One robot kit takes 41 of these half-height building blocks, so we need 1,230,000 a year. The block has 20 x 20 x 10 mm of room on a 10 mm grid; measure from its centre, with y through the thickness. Neighbours bring square 7.00 mm studs, 8 mm long (4.4 mm on cubes, wedges and one other half-height block), centred at x ±5, z ±5 on the large faces and 5 mm from the ends on the edges. They must be able to enter from both large faces and from all four edges. The block itself plugs into a neighbour's socket, 6.98 mm across and 8.4 mm deep, that faces its upper edge at x 5. Children join and part it by hand, at 10 to 30 N per stud, many times over, indoors.

Four cells have to serve six sides. I open each to one large face and one edge, in a pinwheel, so every side is served and each cell keeps a floor. ABS is stiff and holds size well; at this volume it is moulded, with four slides.

The sockets are 6.98 mm across, 0.02 mm tighter than the stud. The two outer walls are plain and 1.46 mm thick. Each inner wall stands back and carries two ribs with 0.7 mm tips, so the stud is gripped on narrow lines. Release force depends on those hundredths, so the tool is held to 0.005 mm and the first parts are gauged.

The stud is straight for 4 mm where it grips, then tapers by 3.5° to find its socket. A 4.4 mm core keeps it from sinking. Faces stand 0.05 mm inside the grid so that rows of blocks don't jam.

CAD program (CadQuery, mm):

```python
"""Half C."""

import math
import cadquery as cq

GRID = 10.0
GAP = 0.05  # every face stands this far inside the grid
HALF, THIN = GRID - GAP, GRID / 2 - GAP
EDGE = 0.3
STUD, STUD_LONG, STUD_FIT, STUD_TAPER, STUD_HOLLOW = 7.0, 8.0, 4.0, 3.5, 4.4
STUD_PRESS = 0.02
GRIP = (STUD - STUD_PRESS) / 2  # socket centre to its outer walls and rib tips
RIB_ROOT, RIB_AT, RIB_FOOT, RIB_TIP = 4.4, 1.6, 1.2, 0.7
WALL = THIN - GRIP
SOCKET_DEEP, WINDOW_DEEP = 2 * THIN - WALL, 2.0
UL, UR, LR, LL = (-5, 0, 5), (5, 0, 5), (5, 0, -5), (-5, 0, -5)
HALF_CELLS = [(UL, "-y", "+z"), (UR, "+y", "+x"), (LR, "-y", "-z"), (LL, "+y", "-x")]  # cell, open face, open edge
WAY = {
    "+x": cq.Vector(1, 0, 0),
    "-x": cq.Vector(-1, 0, 0),
    "+y": cq.Vector(0, 1, 0),
    "-y": cq.Vector(0, -1, 0),
    "+z": cq.Vector(0, 0, 1),
    "-z": cq.Vector(0, 0, -1),
}


def face_plane(cell, way):
    x_dir = (0, 1, 0) if "x" in way else (1, 0, 0)
    return cq.Plane(cq.Vector(cell) + WAY[way] * THIN, x_dir, WAY[way])


def socket_outline(plane, cell):
    """A stud's seat. The walls that lie toward the block's middle stand back and carry two ribs each."""
    sides = (plane.xDir, plane.yDir, plane.xDir * -1, plane.yDir * -1)
    ribbed = [side.dot(cq.Vector(cell)) < -1 for side in sides]
    reach = [RIB_ROOT if r else GRIP for r in ribbed]
    points = []
    for k in range(4):
        side = [(reach[k], -reach[k - 1])]
        for at in (-RIB_AT, RIB_AT) if ribbed[k] else ():
            side += [
                (RIB_ROOT, at - RIB_FOOT / 2),
                (GRIP, at - RIB_TIP / 2),
                (GRIP, at + RIB_TIP / 2),
                (RIB_ROOT, at + RIB_FOOT / 2),
            ]
        for _ in range(k):  # quarter turns
            side = [(-y, x) for x, y in side]
        points += side
    return points


def seat(cell, way, deep):
    plane = face_plane(cell, way)
    return cq.Workplane(plane).polyline(socket_outline(plane, cell)).close().extrude(-deep)


def stud(cell, way):
    """Straight where it grips, tapered to lead in, cored from the tip."""
    root = cq.Workplane(face_plane(cell, way))
    grip = root.rect(STUD, STUD).extrude(STUD_FIT)
    lead = root.workplane(offset=STUD_FIT).rect(STUD, STUD).extrude(STUD_LONG - STUD_FIT, taper=STUD_TAPER)
    hollow_end = STUD_HOLLOW - 2 * STUD_LONG * math.tan(math.radians(1))
    core = (
        root.rect(hollow_end, hollow_end)
        .workplane(offset=STUD_LONG)
        .rect(STUD_HOLLOW, STUD_HOLLOW)
        .loft(ruled=True)
    )
    return grip.union(lead).cut(core)


# Four cells in a pinwheel, each open to one face and one edge.
block = cq.Workplane("XY").box(2 * HALF, 2 * THIN, 2 * HALF).edges().chamfer(EDGE)
for cell, face, _ in HALF_CELLS:
    block = block.cut(seat(cell, face, SOCKET_DEEP))
for cell, _, edge in HALF_CELLS:
    block = block.cut(seat(cell, edge, WINDOW_DEEP))

result = block.union(stud(UR, "+z"))
```
